One part is wanted for two places in a sealed laser beam path.

- Place A: two mirror blocks face each other, 10 mm apart. Each has a socket 8 mm deep with a 28 x 35 x 4 mm lip seal at its mouth, a 29 mm bore behind it and a floor with a 25 mm hole. The part bridges them, and the blocks may shift slightly during aiming.
- Place B: a stand has a 28.05 mm bore, 20.5 mm deep. The part is fixed there and its free end centres a mirror block, whose 28.05 mm bore is 4 mm deep.
- Beam way: 25 mm clear. Stray CO2 light may strike the wall.
- No motion in use, no outside load.
- 60 a year.

The seals ask for 28 mm outside and the beam for 25 mm inside, which leaves a 1.5 mm wall. That is ample with no load.

Length has to suit both places. In place A, 24 mm spans the 10 mm gap and enters each socket by 7 mm. That passes the 4 mm seal and stops 1 mm short of the floor, so the blocks can move a little. In place B, the same 24 mm fills the 20.5 mm bore and stands 3.5 mm proud, just short of the block's 4 mm depth.

I turn it from 6061, because the 28.05 mm bores leave only 0.05 mm of play for centring. It is anodised black.

Both ends taper outside from 28 to 27 mm over the last 1 mm, and their edges are smoothed before anodising. The seal lips in place A measure about 27.4 mm when free: a square end would be 0.3 mm a side too large for them and could cut them, while the 27 mm tip enters with 0.2 mm a side to spare. The tip keeps a 1 mm wall. In place A, 6 mm of full diameter enters each socket, still past the 4 mm seal. In place B, 2.5 mm of full diameter stands proud to centre the block.

CAD program (CadQuery, mm):

```python
"""Link tube."""

import cadquery as cq

TUBE_D = 28
TUBE_BORE = 25
RUN_GAP = 1
BLOCK = 25
SOCKET = 8
TUBE_IN = SOCKET - RUN_GAP  # a tube reaches so far into a sealed socket
TUBE_END = BLOCK - TUBE_IN
LASER_Y = -60
LINK_TUBE_L = -LASER_Y - 2 * TUBE_END


def round_piece(points):
    outline = [(d / 2, z) for d, z in points]
    return cq.Workplane("XZ").polyline(outline).close().revolve(360, (0, 0, 0), (0, 1, 0))


length = LINK_TUBE_L
outside = TUBE_D
inside = TUBE_BORE
low = 0
high = length
tip = outside - 1  # enters a seal's free lip, about 27.4; edges smoothed
taper = 1

result = round_piece([(inside, low), (tip, low), (outside, low + taper), (outside, high - taper), (tip, high), (inside, high)])
```
